On the nose of a driverless cart, a lidar and its round base, together 2.0 kg with their centre 50 mm above the base's underside, need a support that keeps their heading after removal. From the lidar's axis at that underside, with y rearward, the base offers a central M6 screw from below and two 4 mm pins at x = ±32 mm that project 4 mm; the support stands on two welded feet 60 mm lower, with outer faces at x = ±62 and reaching from y = -30 to -12, while the bodywork behind slopes from y = 56 at the feet to y = 92 at the top. Expect rain, salt and 5 g shocks, and plan for 100 a year.

The feet are only 18 mm deep and lie ahead of the screw and the pins. The part is therefore a narrow bridge, 18 mm deep, with a deeper table at its top. The table's rear edge, at y = 30, stays about 60 mm ahead of the bodywork.

I cut it from 4 mm stainless 304, which needs no paint at the pin holes, and bend both legs down on a 4 mm inside radius. The table is 88 x 60 mm with rounded rear corners.

At 5 g the load is 98 N. Acting 110 mm above the feet it makes 10.8 Nm, and the two 4 x 18 mm legs see about 25 MPa fore and aft.

A 6.6 mm hole takes the screw. Two 4.1 mm holes fit the pins with about 0.05 mm a side, which holds the heading within 0.09°. That fit is tighter than normal hole spacing, so both holes should be finished in one setting.

CAD program (CadQuery, mm):

```python
"""Lidar stand."""

import cadquery as cq

SIDES = (1, -1)  # left, right
M6_HOLE = 6.6
DOWEL = (4, 12)
DOWEL_X = 32
LIDAR = (0, -544, 906)
STAND_X = 62
STAND_Y = (-574, -556)
STAND_LEG = 60
STAND_T = 4
BEND_R = 4  # inside radius

DOWELS = [(s * DOWEL_X, 0) for s in SIDES]

front = STAND_Y[0] - LIDAR[1]
width = STAND_Y[1] - STAND_Y[0]

# folded strip with a leg on each side
inside = (
    cq.Workplane("XY", origin=(0, front, -STAND_LEG))
    .box(2 * (STAND_X - STAND_T), width, STAND_LEG - STAND_T, centered=(True, False, False))
    .edges("|Y and >Z")
    .fillet(BEND_R)
)
strip = (
    cq.Workplane("XY", origin=(0, front, -STAND_LEG))
    .box(2 * STAND_X, width, STAND_LEG, centered=(True, False, False))
    .edges("|Y and >Z")
    .fillet(BEND_R + STAND_T)
    .cut(inside)
)

# top plate
plate = (
    cq.Workplane("XY", origin=(0, front, -STAND_T))
    .box(2 * 44, 30 - front, STAND_T, centered=(True, False, False))
    .edges("|Z and >Y")
    .fillet(20)
)

stand = (
    strip.union(plate)
    .copyWorkplane(cq.Workplane("XY"))
    .pushPoints([(0, 0)])
    .hole(M6_HOLE)
    .copyWorkplane(cq.Workplane("XY"))
    .pushPoints(DOWELS)
    .hole(DOWEL[0] + 0.1)
)

result = stand
```
